- This part joins a ceramic fibre stub to the receptacle in front of it and to an optics block behind, in a pluggable transceiver.
- Datum: the fibre axis, x rearward from the module's stop face; mm.
- Stub: 2.5 diameter, 8.4 long, polished face at x -4.55.
- A split sleeve surrounds the stub's front, up to x -2.1.
- Receptacle: bore 3.40 (H6), 4.6 outside, ending at x 0.8.
- Focus collar: bore 3.45, 4.4 outside, x 1.6 to 3.4. It slides during alignment and is then laser welded here.
- Optics block: front face at x 3.4, shifted up to 0.2 sideways during alignment.
- Load: 10 N rearward on the stub's face; nothing may creep between 0 and 70 °C.
- Wanted: 200,000 a year.

Laser welding and micrometre fits call for turned stainless, here 304. Both spigots and the bore are cut in one chucking, so they share an axis.

The bore is 2.49 mm to H5 and grips the stub over 5 mm of its length. The stub stands out 2.55 mm in front, for the sleeve, and 0.85 mm behind, into the block.

The front spigot is 3.42 mm, pressed 2.8 mm deep into the 3.40 mm bore. The 10 N push acts to drive it out, so the fit alone must hold; even at 0.004 mm of interference it has roughly 200 N of friction. A small chamfer starts it straight.

A 4.4 mm shoulder, 0.5 mm thick, sets the depth. Behind it the same 3.42 mm diameter runs on for 1.7 mm. The collar slides there with little play, which keeps the gap small enough to weld, and the spigot ends 0.4 mm short of the block.

CAD program (CadQuery, mm):

```python
"""Rear holder."""

import cadquery as cq

FERRULE_D = 2.5
NECK_END = 0.8
BORE_D = 3.4
PRESS = 0.01
CHAMFER = 0.2
SPIGOT_D = BORE_D + 2 * PRESS
SPIGOT_X, SHOULDER_END, SPIGOT_END = -2.0, 1.3, 3.0
COLLAR_D = 4.4


def turned(profile):
    """A round piece along x from its (x, diameter) outline."""
    return (
        cq.Workplane("XY")
        .polyline([(x, d / 2) for x, d in profile])
        .close()
        .revolve(360, (0, 0, 0), (1, 0, 0))
    )


d, bore = SPIGOT_D, FERRULE_D - PRESS

result = turned([(SPIGOT_X, bore), (SPIGOT_X, d - CHAMFER), (SPIGOT_X + CHAMFER, d), (NECK_END, d), (NECK_END, COLLAR_D),
               (SHOULDER_END, COLLAR_D), (SHOULDER_END, d), (SPIGOT_END, d), (SPIGOT_END, bore)])
```
